- A tag plate on the outside of a vacuum pump's base. It covers no opening and carries no load.
- Base wall: round, 300 mm diameter, 109 mm high. Between two port flats about 125 mm of it is free, measured round the wall.
- Four M3 threads, 7 mm deep and square to the wall: two at 4 mm and two at 52 mm above the base's underside, 48 mm apart round the wall.
- A castor post stands under the base here and reaches beyond the wall, so nothing may hang below the underside.
- Room air, and wiping during cleaning.
- 300 pumps a year, one plate each.

With no load and no opening to seal, thin sheet is enough: 1 mm aluminium 5052, laser-cut, rolled and painted grey.

It is rolled to the wall's 300 mm. A flat plate of this width would stand 28.5² / 300 = 2.7 mm off the wall at its sides.

The plate is 57 mm wide round the curve and 56 mm high. The lower threads are only 4 mm above the underside, so its lower edge ends level with the base and clears the post.

Four 3.4 mm holes give the M3 screws 0.2 mm of play a side, which takes up small errors from rolling. At least 2.3 mm of metal remains between a hole and the edge, over twice the sheet's thickness.

The part in FreeCAD (millimetres):

```python
"""Side plate."""

import FreeCAD as App
import Part
from FreeCAD import Vector
from math import cos, degrees, radians, sin

M3_CLEAR = 3.4
BASE_D = 300
PLATE_W = 57
PLATE_H = 56
PLATE_T = 1
PLATE_PITCH = 48


def polar(r, angle, z):
    return Vector(r * cos(radians(angle)), r * sin(radians(angle)), z)


PLATE_HOLES = [(degrees(u * PLATE_PITCH / (BASE_D + PLATE_T)), (PLATE_H + v * PLATE_PITCH) / 2)
               for u in (-1, 1) for v in (-1, 1)]


def curved_sheet(d, width, height, thick):
    arc = degrees(2 * width / (d + thick))
    sector = Part.makeCylinder(d / 2 + thick, height, Vector(0, 0, 0), Vector(0, 0, 1), arc)
    sheet = sector.cut(Part.makeCylinder(d / 2, height))
    return sheet.rotated(Vector(0, 0, 0), Vector(0, 0, 1), -arc / 2)


plate = curved_sheet(BASE_D, PLATE_W, PLATE_H, PLATE_T)
for angle, z in PLATE_HOLES:
    hole = Part.makeCylinder(M3_CLEAR / 2, 4 * PLATE_T,
                             polar(BASE_D / 2 - 2 * PLATE_T, angle, z), polar(1, angle, 0))
    plate = plate.cut(hole)

result = plate
Part.show(result)
```
